Between a toy robot's head and torso sits a part that lets the head turn 45° each way, and no farther, so that the wires to the eyes are never wound up.

Heights are on the neck's axis, up positive, in mm, from a point 2 above the torso's top:
- Torso, two halves closing from front and back: hole 16.3 across, its top at −2. Inside, a slot from −6.8 to −3.8 has side walls 10.75 from the middle and is open to 14 behind the axis.
- A rubber ring, 16 bore and 1.5 thick, lies in that slot and should be squeezed to 1.2 as a brake.
- Helmet, also two halves: hole 16.2 across; slot from 3.05 to 5.15, 20.7 wide. The part must not turn in it.
- Four wires, 0.8 across, pass through.
- Free in front: 15 from the axis.

100,000 are needed a year.

Both neighbours close round this part, so it needs no fastener: a hollow ABS stem with a flange for each slot. The stem is 16 mm across with 1.3 mm walls. The four wires have a bore of about 13 mm, so they twist instead of rubbing.

The lower flange is round, 20.4 mm across and 1.8 mm thick. In the 3 mm slot it leaves 1.2 mm for the ring, a squeeze of a fifth. The upper flange is a rectangle of 20.4 × 19 mm, which keys the stem into the helmet.

A lug 4 mm wide reaches 13.2 mm behind the axis. Turned by 45°, its corner stands 13.2 × sin 45° + 2 × cos 45° = 10.75 mm from the middle and meets the slot's side wall. That is the stop.

It is injection moulded lying down, so that both flanges draw, with one slide for the bore. A small throat block stands at the front.

The model, in CadQuery:

```python
"""Neck. Keyed into the helmet above, and trapped with its ring between the torso halves below; the eye wires pass through it."""

import math
import cadquery as cq

# turned a little, so that the seams of round faces miss the parting
PLAN = cq.Plane(origin=(0, 0, 0), xDir=(1, 0.3, 0), normal=(0, 0, 1))
WALL = 1.3
DRAFT = 1
BORE_DRAFT = 0.7
FLANGE_T = 1.8
NECK_D, NECK_ENDS = 16, (-8.2, 6.4)
NECK_FLANGE_D, NECK_FLANGE_Z, NECK_LUG = 20.4, -5.6, (2, 13.2)
NECK_KEY, NECK_KEY_DEPTH = (-10.2, 3.2, 10.2, 5), 9.5
NECK_MOUTH = [(4.6, 1.8), (3.2, -1.6)]
OVER = 1  # how far round tools run past the ends they are trimmed to


def tan(angle):
    return math.tan(math.radians(angle))


def both_ways(u0, v0, u1, v1, depth):
    """A rectangle raised to the front and to the back of the parting."""
    front = (
        cq.Workplane("XZ")
        .center((u0 + u1) / 2, (v0 + v1) / 2)
        .rect(u1 - u0, v1 - v0)
        .extrude(depth, taper=DRAFT)
    )
    return front.union(front.mirror("XZ"))


def flange(d, z0, z1):
    """A round flange on a vertical stem that is moulded lying down."""
    disc = cq.Workplane(PLAN).workplane(offset=z0 - 1).circle(d / 2).extrude(z1 - z0 + 2)
    return disc.intersect(both_ways(-d, z0, d, z1, d))


length = NECK_ENDS[1] - NECK_ENDS[0]
stem = (
    cq.Workplane(PLAN)
    .workplane(offset=NECK_ENDS[0] - OVER)
    .circle(NECK_D / 2)
    .extrude(length + 2 * OVER)
)

stop_z0, stop_z1 = NECK_FLANGE_Z + 0.15, NECK_FLANGE_Z + FLANGE_T - 0.2
stop = (
    cq.Workplane("XZ", origin=(0, 7, 0))
    .center(0, (stop_z0 + stop_z1) / 2)
    .rect(2 * NECK_LUG[0], stop_z1 - stop_z0)
    .extrude(-(NECK_LUG[1] - 7), taper=DRAFT)
)

mouth = (
    cq.Workplane("XZ", origin=(0, -6, 0))
    .polyline(NECK_MOUTH + [(-u, v) for u, v in reversed(NECK_MOUTH)])
    .close()
    .extrude(8, taper=2)
)
mouth_boss = cq.Workplane("XZ", origin=(0, -14, 0.2)).circle(1).extrude(0.6, taper=15)

bore = (
    cq.Workplane(PLAN)
    .workplane(offset=NECK_ENDS[0] - OVER)
    .circle(NECK_D / 2 - WALL + OVER * tan(BORE_DRAFT))
    .extrude(length + 2 * OVER, taper=BORE_DRAFT)
)

neck = (
    stem
    .union(flange(NECK_FLANGE_D, NECK_FLANGE_Z, NECK_FLANGE_Z + FLANGE_T))
    .union(both_ways(*NECK_KEY, NECK_KEY_DEPTH))
    .union(stop)
    .union(mouth)
    .union(mouth_boss)
    .intersect(both_ways(-15, NECK_ENDS[0], 15, NECK_ENDS[1], 20))
    .cut(bore)
)

result = neck
```
